A round circuit board in a robot's tool flange is screwed straight onto a metal ledge. It carries 48 V and has solder on both sides, so it needs insulation from the metal.

All sizes are from the common axis. The board is Ø64 with a Ø16 hole. The ledge runs from Ø51 to Ø66; inside Ø51 there is open space for cables. Four M2 screws pass through board and insulation at radius 28.5 mm, at 45°, 135°, 225° and 315°. They clamp the stack, so the insulation must not creep or crumble. Up to 1 mm of height is free. The place is dry and warms with the board. 600 a year.

The insulation has to stay firm under four small screws and withstand 48 V. PET film 0.5 mm thick does both and uses half the free height.

Only the ledge needs covering. The ring is Ø64 outside, like the board, and its hole is Ø47.8. It thus reaches 1.6 mm inside the ledge's edge, so that solder near that edge can't touch metal, while the middle stays open for cables.

At each screw there is a slot 3 mm wide, open to the outside. A closed hole would leave a web only 2 mm wide at the rim, which could tear in handling. Inside each slot 3.1 mm of film remains.

The outline is flat, so one stroke of a steel-rule die cuts it.

CAD program (FreeCAD, mm):

```python
"""Tool board insulator."""

import FreeCAD as App
import Part
from FreeCAD import Vector


FILM, FILM_HOLE = 0.5, 3  # insulates the boards that are screwed onto metal faces
TOOL_BOARD = dict(r=32, screw_r=28.5)
SMALL = dict(nose_bore_r=25.5)


def circle_of(count, r, z, start=0):
    """Places on a bolt circle."""
    places = []
    for k in range(count):
        turn = App.Rotation(Vector(0, 0, 1), start + 360 * k / count)
        places.append(App.Placement(turn.multVec(Vector(r, 0, z)), turn))
    return places


def tool_board_screws(z):
    return circle_of(4, TOOL_BOARD["screw_r"], z, 45)


def insulator(r, bore_r, notches):
    """A film under a board, notched from its edge."""
    film = Part.makeCylinder(r, FILM).cut(Part.makeCylinder(bore_r, FILM))
    # the seam of the rim falls in the first notch
    film.Placement = App.Placement(Vector(0, 0, 0), notches[0].Rotation)
    for at in notches:
        half = FILM_HOLE / 2
        length = at.Base.Length * 0.2
        a, b = Vector(0, half, 0), Vector(0, -half, 0)
        c, d = Vector(length, -half, 0), Vector(length, half, 0)
        outline = Part.Wire([
            Part.Arc(a, Vector(-half, 0, 0), b).toShape(),
            Part.LineSegment(b, c).toShape(),
            Part.LineSegment(c, d).toShape(),
            Part.LineSegment(d, a).toShape(),
        ])
        notch = Part.Face(outline).extrude(Vector(0, 0, FILM))
        film = film.cut(notch.transformed(at.toMatrix()))
    return film


def make_tool_board_insulator():
    return insulator(TOOL_BOARD["r"], SMALL["nose_bore_r"] - 1.6, tool_board_screws(0))


result = make_tool_board_insulator()
Part.show(result)
```
